Please close the gap between a tailplane's skin and the tail boom beside it, and carry the elevator's outer pivot there. Each aircraft needs one at either end, 80 a year in all, and a single shape for both ends would be welcome.

Spans are from the aircraft's centre plane, chordwise positions from the leading edge. The skin, 0.5 mm thick, ends at 925 mm; the boom's flat wall stands at 964 mm. The section is symmetrical, 320 mm chord, 9.5% thick. Two spars run through to the boom on the chord line: 14 mm diameter at 40 mm and 20 mm at 85 mm. A servo lead passes at 122 mm, through a rubber bush in the boom wall whose flange is 19 mm across.

The hinge line is at 235 mm. The elevator ends at 910.5 mm, and its 4 mm pin reaches 918.5 mm with up to 25 N on it. The spars carry the tail loads, and this part carries none of them.

Because the section is symmetrical, the same piece turned over fits the other end. I print it in PA12: the outside is an aerofoil, the inside is hollow, and 80 a year don't pay for a mould.

A spigot 16 mm long slides into the open skin and is bonded there. Outside it the full section runs 39 mm to the boom wall. Bores of 14.3 and 20.3 mm let the spars through with room for glue. The lead gets a 20 mm bore, which also clears the flange of the boom's rubber bush.

The front is cored out from 7 to 64% of the chord, with 2.5 mm left under the outer surface, 1.8 mm in the spigot, and a 4 mm wall at each end. Loose powder leaves through the three bores. Behind that the piece stays solid, since the pivot sits there: a 4.3 mm bore, 10 mm deep, from a face at 912 mm. This face leaves 1.5 mm to the elevator.

The part in FreeCAD (millimetres):

```python
"""Tailplane end fairing. x is the span from the aircraft's centre plane; y runs aft, with the leading edge at 2720; z = 0 is the chord line."""

import math
import FreeCAD as App
import Part
from FreeCAD import Vector

SIDES = (1, -1)  # upper, lower face
RIB_GAP = 0.17
TIP = 925
LEADING_EDGE = 2720
CHORD = 320
THICK = 0.095
NOSE = 8.5
SKIN, EDGE = 0.5, 1.2
TIP_WALL = 2.5  # of the printed tips and fairings
FLAP = 85
HINGE_Y = LEADING_EDGE + CHORD - FLAP
ELEVATOR_SPAN = (12, 912)
WEB_Y = -22
TAIL_SPAR_D = 20
TAIL_DOWEL_D = 14
TAIL_SPAR_Y = 2805
TAIL_DOWEL_Y = 2760
TAIL_LOOM_Y = 2842
BOOM_X = 1000
BOOM_W = 72


def bore(shape, d, a, b):
    way = Vector(*b) - Vector(*a)
    return shape.cut(Part.makeCylinder(d / 2, way.Length, Vector(*a), way))


def curve(points):
    spline = Part.BSplineCurve()
    spline.interpolate(Points=points, Parameters=[float(k) for k in range(len(points))])
    return spline.toShape()


def line(a, b):
    return Part.LineSegment(a, b).toShape()


def naca(u, side):
    """Height of a NACA four-digit section, by chord."""
    half = 5 * THICK * (0.2969 * math.sqrt(u) - 0.126 * u - 0.3516 * u ** 2 + 0.2843 * u ** 3 - 0.1036 * u ** 4)
    return side * half


def height(u, side):
    return CHORD * naca(u, side) + side * EDGE / 2 * u


CHORD_STEPS = [(k / 16) ** 2 for k in range(17)]


def foil(s, side, inset=0.0):
    """Points of one face from the leading to the trailing edge."""
    points = [Vector(s, LEADING_EDGE + inset, 0)]
    last = 1 - 7 / CHORD if inset > SKIN else 1
    for u in (*CHORD_STEPS[1:-1], last):
        slope = (naca(u + 1e-4, side) - naca(u, side)) / 1e-4
        length = math.hypot(1, slope)
        y = LEADING_EDGE + u * CHORD + inset * side * slope / length
        z = height(u, side) - inset * side / length
        points.append(Vector(s, y, z))
    return points


def foil_wire(s, inset=0.0):
    upper, lower = (foil(s, side, inset) for side in SIDES)
    points = upper[::-1] + lower[1:]
    return Part.Wire([curve(points), line(points[-1], points[0])])


def panel_body(a, b):
    return Part.makeLoft([foil_wire(a), foil_wire(b)], True, True)


def through(x0, x1, y0, y1, reach=100):
    """A block through the chord plane, with y measured from the hinge line."""
    return Part.makeBox(x1 - x0, y1 - y0, 2 * reach, Vector(x0, HINGE_Y + y0, -reach))


def tip_spigot(depth):
    """It slides into the open end of the skin."""
    return Part.Face(foil_wire(TIP, SKIN + RIB_GAP)).extrude(Vector(-depth, 0, 0))


def hinge_block(a, b, face_x, cap):
    """Bonded into the skin from span a to b; behind this it has the full section and carries a flap's pivot."""
    cove = -0.55 * NOSE  # how far ahead of the hinge the skins end
    block = panel_body(a, b).common(through(a - 200, a + 200, cove + 0.5, 200))
    spigot = tip_spigot(b - a).common(through(a - 200, a + 200, -400, 20))
    part = block.fuse(spigot).removeSplitter()
    part = part.cut(through(face_x - 200, face_x, WEB_Y - 2, 200))
    part = part.fuse(cap).removeSplitter()
    return bore(part, 4.3, (face_x - 1, HINGE_Y, 0), (face_x + 10, HINGE_Y, 0))


def hollow(share, depth, s):
    """The core of a printed piece from its spigot to span s, as far back as a share of the chord."""
    us = [0.07 + (share - 0.07) * k / 6 for k in range(7)]
    upper, lower = ([Vector(s, LEADING_EDGE + CHORD * u, height(u, side) - side * TIP_WALL) for u in us] for side in SIDES)
    wire = Part.Wire([curve(upper), line(upper[-1], lower[-1]), curve(lower[::-1]), line(lower[0], upper[0])])
    return Part.makeLoft([wire.translated(Vector(-depth, 0, 0)), wire], True, True)


def make_tailplane_end_fairing():
    s, end = TIP, BOOM_X - BOOM_W / 2
    part = hinge_block(s - 16, s, ELEVATOR_SPAN[1], panel_body(s, end))
    part = part.cut(hollow(0.64, end - s + 8, end - 4))
    for y, d in ((TAIL_SPAR_Y, TAIL_SPAR_D + 0.3), (TAIL_DOWEL_Y, TAIL_DOWEL_D + 0.3), (TAIL_LOOM_Y, 20)):
        part = bore(part, d, (s - 20, y, 0), (end, y, 0))
    return part.removeSplitter()


result = make_tailplane_end_fairing()
Part.show(result)
```
